Job: close the small plastic box on the back of a robot arm's base that holds the encoder batteries. Somebody opens it every few years to change two cells.

The box is 92 × 108 mm outside with 4 mm corner radii, and its open rim is flat. In its corners stand four bosses, level with the rim, on a rectangle of 82 × 98 mm about the box's centre. Each has a 2.3 mm pilot hole, 10 mm deep, for a 2.9 mm tapping screw. Nothing inside touches the lid, and there is free space outside it. It sees coolant mist, oily hands and the odd knock, but carries no load. Quantity is 100 a year.

A flat plate is enough, since the box has its own walls and bosses. I match the box's outline, 92 × 108 mm with 4 mm corners, so that no edge stands out to catch a sleeve.

It is 3 mm thick. A 9.5 mm tapping screw then still has 6.5 mm in its boss and ends short of the pilot's 10 mm. The four holes are 3.2 mm on 82 × 98, loose enough for the 2.9 mm screws to find their pilots. The outer rim has a 1 mm chamfer where hands meet it.

At 100 a year a mould would cost more than all the lids, so it is sintered from PA12 powder, which also stands oil. The lid lies straight on the rim with no seal, so it keeps chips out but not every trace of mist.

CAD program (build123d, mm):

```python
"""Battery lid."""

import math
from collections import namedtuple
from types import SimpleNamespace as Features
from build123d import *

CORD, GROOVE_W, GROOVE_DEPTH = 2, 2.7, 1.5  # face seals
BATTERY_BOX = (92, 108, 29)
BATTERY_WALL = 3
WAYS = {"+X": Vector(1, 0, 0), "-X": Vector(-1, 0, 0), "+Y": Vector(0, 1, 0), "-Y": Vector(0, -1, 0), "+Z": Vector(0, 0, 1), "-Z": Vector(0, 0, -1)}
CUT = Mode.SUBTRACT


def spot(side, level, a=0, b=0):
    """A point on the face that looks toward side; a and b are its other two coordinates, in the order x, y, z."""
    return Vector({"X": (level, a, b), "Y": (a, level, b), "Z": (a, b, level)}[side[1]])


def facing(side, level, a=0, b=0):
    return Plane(spot(side, level, a, b), x_dir=(0, 1, 0) if side[1] == "X" else (1, 0, 0), z_dir=WAYS[side])


def four(width, height, at=(0, 0)):
    return [(at[0] + i * width / 2, at[1] + j * height / 2) for i, j in ((-1, -1), (1, -1), (1, 1), (-1, 1))]


def rect(a0, a1, b0, b1, r=0):
    return [(a0, b0, r), (a1, b0, r), (a1, b1, r), (a0, b1, r)]


def oblong(width, height, r=0, at=(0, 0)):
    return [(*corner, r) for corner in four(width, height, at)]


def corners(points):
    """For each corner (a, b), (a, b, radius) or (a, b, -chamfer): where the edge before ends, the middle of the arc, and where the next begins."""
    found = []
    for before, here, after in zip(points[-1:] + points[:-1], points, points[1:] + points[:1]):
        size, p = here[2] if len(here) > 2 else 0, Vector(here[:2])
        u, v = (Vector(before[:2]) - p).normalized(), (Vector(after[:2]) - p).normalized()
        half = math.radians(u.get_angle(v)) / 2
        back = size / math.tan(half) if size > 0 else -size
        middle = p + (u + v).normalized() * (size / math.sin(half) - size) if size > 0 else None
        found.append((p + u * back, middle, p + v * back))
    return found


def outline(points):
    """The sketch inside these corners."""
    clockwise = sum(p[0] * q[1] - q[0] * p[1] for p, q in zip(points, points[1:] + points[:1])) < 0
    turns = corners(points[::-1] if clockwise else points)
    with BuildSketch() as sketch:
        with BuildLine():
            for (start, middle, end), following in zip(turns, turns[1:] + turns[:1]):
                if middle is not None:
                    ThreePointArc(start, middle, end)
                elif (end - start).length > 1e-6:
                    Line(start, end)
                if (following[0] - end).length > 1e-6:
                    Line(end, following[0])
        make_face()
    return sketch.sketch


def pad(side, level, points, height, mode=Mode.ADD, taper=0, edge=0):
    """Extrudes an outline from level toward side. edge rounds the far rim, or chamfers it if negative."""
    plane = facing(side, level)
    flat = [(*tuple(plane.to_local_coords(spot(side, level, *p[:2])))[:2], *p[2:]) for p in points]
    solid = extrude(outline(flat), height, taper=taper, mode=Mode.PRIVATE).solid()
    rim = solid.faces().sort_by(Axis.Z)[-1].edges()
    if edge:
        solid = solid.fillet(edge, rim) if edge > 0 else solid.chamfer(-edge, None, rim)
    add(solid.moved(plane.location), mode=mode)


Flat = namedtuple("Flat", "side level points height")  # all that stands above level inside the outline
Bore = namedtuple("Bore", "side level d depth at lead", defaults=((0, 0), 0))
Groove = namedtuple("Groove", "side level d at", defaults=((0, 0),))  # for an O-ring of bore d
Holes = namedtuple("Holes", "side level spots d depth blind thread pitch thread_depth sink_d sink reamed point lead", defaults=(False, 0, 0, 0, 0, 0, False, 140, 0))


def hole_section(h):
    steps = [(h.sink_d, h.sink)] * bool(h.sink) + [(h.thread, h.thread_depth)] * bool(h.thread)
    steps += [(h.d, h.depth)] * (h.depth > h.thread_depth) + [(h.d - 0.2, h.depth + 1)] * (h.reamed and h.blind)
    section, top = [(0, 0)], 0
    for d, depth in steps:
        section += [(d / 2, -top), (d / 2, -depth)]
        top = depth
    if h.lead:
        section[1:2] = [(steps[0][0] / 2 + h.lead, 0), (steps[0][0] / 2, -h.lead)]
    return section + [(0, -top - h.blind * steps[-1][0] / 2 / math.tan(math.radians(h.point / 2)))]


def machine(*features):
    """Cuts features, or named sets of them, into the piece that is being built."""
    for f in features:
        if isinstance(f, Features):
            machine(*vars(f).values())
        elif isinstance(f, Flat):
            pad(f.side, f.level, f.points, f.height, CUT)
        else:
            if isinstance(f, Bore):
                mouth = [(f.d / 2 + f.lead, 0)] * bool(f.lead) + [(f.d / 2, -f.lead)]
                section, spots = [(0, 0), *mouth, (f.d / 2, -f.depth), (0, -f.depth)], [f.at]
            elif isinstance(f, Groove):
                section, spots = rect((f.d + CORD - GROOVE_W) / 2, (f.d + CORD + GROOVE_W) / 2, -GROOVE_DEPTH, 0), [f.at]
            else:
                section, spots = hole_section(f), f.spots
            tool = revolve(Plane.XZ * outline(section), Axis.Z, mode=Mode.PRIVATE)
            with Locations(*[facing(f.side, f.level, *s) for s in spots]):
                add(tool, mode=CUT)


LID_HOLES = four(82, 98)
LID_SCREWS = Holes("+Z", BATTERY_WALL, LID_HOLES, 3.2, BATTERY_WALL)

with BuildPart() as part:
    pad("+Z", 0, oblong(*BATTERY_BOX[:2], 4), BATTERY_WALL, edge=-1)
    machine(LID_SCREWS)

result = part.part
```
